Two oil hoses rise from a machine's base into its sliding saddle. This part holds them under the saddle, so that the bending happens below and they don't rub on the opening's edge.

Datum: the pressure hose's axis, at the saddle's underside; x to the right.

- Hoses: 10 mm outside, upright, at x 0 and x -21; both are passed through before their ends are connected.
- Saddle: open from x -31 to 10, solid to the right of that. M5 threads at x 22 and 38.
- Base: its deck, open under the hoses, passes 35 mm below the underside; a rail stands at x -31. To the right of x 17 a 2 mm cover lies on the deck, with screw heads 2.75 mm high that pass under the part.
- The saddle travels 160 mm from front to back, along the rail, by hand.
- Warm oil, abrasive dust.
- 60 a year; a mould isn't justified.

The grip must hang below the opening, while the only solid iron is to one side. So the part is an L: a block 32 mm wide and 28 high that bolts up to the saddle, with an arm 8 mm thick reaching left from its foot.

Two 10 mm bores in the arm hold the hoses 20 to 28 mm below the underside, 7 mm clear of the deck. The block's foot is as low, and passes over the cover's screw heads with 7 - 2 - 2.75 = 2.25 mm to spare. The arm ends at x -29, 2 mm short of the rail, which still leaves 3 mm of wall round the outer hose. The part is 18 mm wide, so 4 mm remains on each side of the bores. The hoses bend at the bores' lower mouths, where a sharp corner would be just the kind of edge that the part is there to keep them off. So these mouths are rounded to 1.5 mm, which leaves 8 - 1.5 = 6.5 mm of straight bore to hold each hose. Right at the mouths the walls are thinner by the same 1.5 mm: 3 - 1.5 = 1.5 mm at the arm's end, and 4 - 1.5 = 2.5 mm at the sides.

Nylon is kind to the hoses' skin and isn't harmed by oil. At this volume it is milled from plate; the inner corner has a radius of 5.5 mm. The screw heads sink 7 mm into the foot, so nothing stands out toward the deck.

CAD program (build123d, mm):

```python
"""Hose clamp. The origin is on the pressure hose's axis at the foot's underside, 28 mm below the brief's datum; z points up."""

import math
from build123d import *

ADD = Mode.ADD
CUT = Mode.SUBTRACT
RIGHT = (1, 0, 0)
BACK = (0, 1, 0)
UP = (0, 0, 1)
DOWN = (0, 0, -1)
STANDING = (Align.CENTER, Align.CENTER, Align.MIN)
CLEARANCE = {3: 3.4, 4: 4.5, 5: 5.5, 6: 6.6, 8: 9, 10: 11, 12: 13.5}


def seat(point, way):
    """A place whose z points along way: a screw's head lies on that side, its hole on the other."""
    return Plane(point, x_dir=BACK if way[0] else RIGHT, z_dir=way).location


def both(half, middle=0):
    return (middle - half, middle + half)


BEAM_Z = (20, 68)
VALVE_X = -71
PORT_X = {"T": -65, "P": -44, "A": -20, "B": 18}
HOSE_D = 10
HOSE_PITCH = PORT_X["P"] - PORT_X["T"]
HOSE_CLAMP = Pos(VALVE_X + PORT_X["P"], -28, -8)  # the clamp's origin in the saddle's coordinates, where the underside is at z 20
HOSE_GRIPS = [Pos(x, 0, 4) for x in (-HOSE_PITCH, 0)]
HOSE_MOUTH = 1.5  # radius at the bores' lower mouths, where the hoses bend
HOSE_CLAMP_SCREWS = [seat((x, 0, 7), DOWN) for x in (22, 38)]


def across(axis, at):
    """The sketch plane across an axis. Its two coordinates are, across x: y, z; across y: x, z; across z: x, y."""
    return {"x": Plane.YZ.offset(at), "y": Plane.XZ.offset(-at), "z": Plane.XY.offset(at)}[axis]


def outline(plane, corners):
    """A closed outline through corners (u, v) or (u, v, radius)."""
    with BuildSketch(plane) as sketch:
        Polygon(*[c[:2] for c in corners], align=None)
        for u, v, radius in (c for c in corners if len(c) == 3 and c[2]):
            fillet(sketch.vertices().sort_by_distance((u, v, 0))[0], radius)
    return sketch.sketch


def prism(axis, corners, span, mode=ADD, draft=0):
    """From the first of span to the second, narrowing on the way by the draft."""
    way = Vector({"x": RIGHT, "y": BACK, "z": UP}[axis]) * math.copysign(1, span[1] - span[0])
    face = outline(across(axis, span[0]), corners).face()
    extrude(face if face.normal_at().dot(way) > 0 else -face, abs(span[1] - span[0]), taper=draft, mode=mode)


def rounds(d, zs, places=(Location(),), mode=ADD):
    """A cylinder along the z of each place."""
    with Locations(*[p * Pos(0, 0, min(zs)) for p in places]):
        Cylinder(d / 2, abs(zs[1] - zs[0]), align=STANDING, mode=mode)


def bore(d, zs, places=(Location(),)):
    rounds(d, zs, places, CUT)


def holes(places, d, depth):
    """Holes that start at screws' seats."""
    bore(d, (-depth, 0), places)


with BuildPart() as clamp:
    high = BEAM_Z[0] - HOSE_CLAMP.position.Z
    prism("y", [(-HOSE_PITCH - 8, 0), (46, 0), (46, high), (14, high), (14, 8, 5.5), (-HOSE_PITCH - 8, 8)], both(9))
    bore(HOSE_D, both(4), HOSE_GRIPS)
    fillet(clamp.edges().filter_by(GeomType.CIRCLE).group_by(Axis.Z)[0], HOSE_MOUTH)  # before the screws' recesses, which stay sharp
    holes(HOSE_CLAMP_SCREWS, CLEARANCE[5], high)
    bore(10, (0, 7), HOSE_CLAMP_SCREWS)

result = clamp.part
```
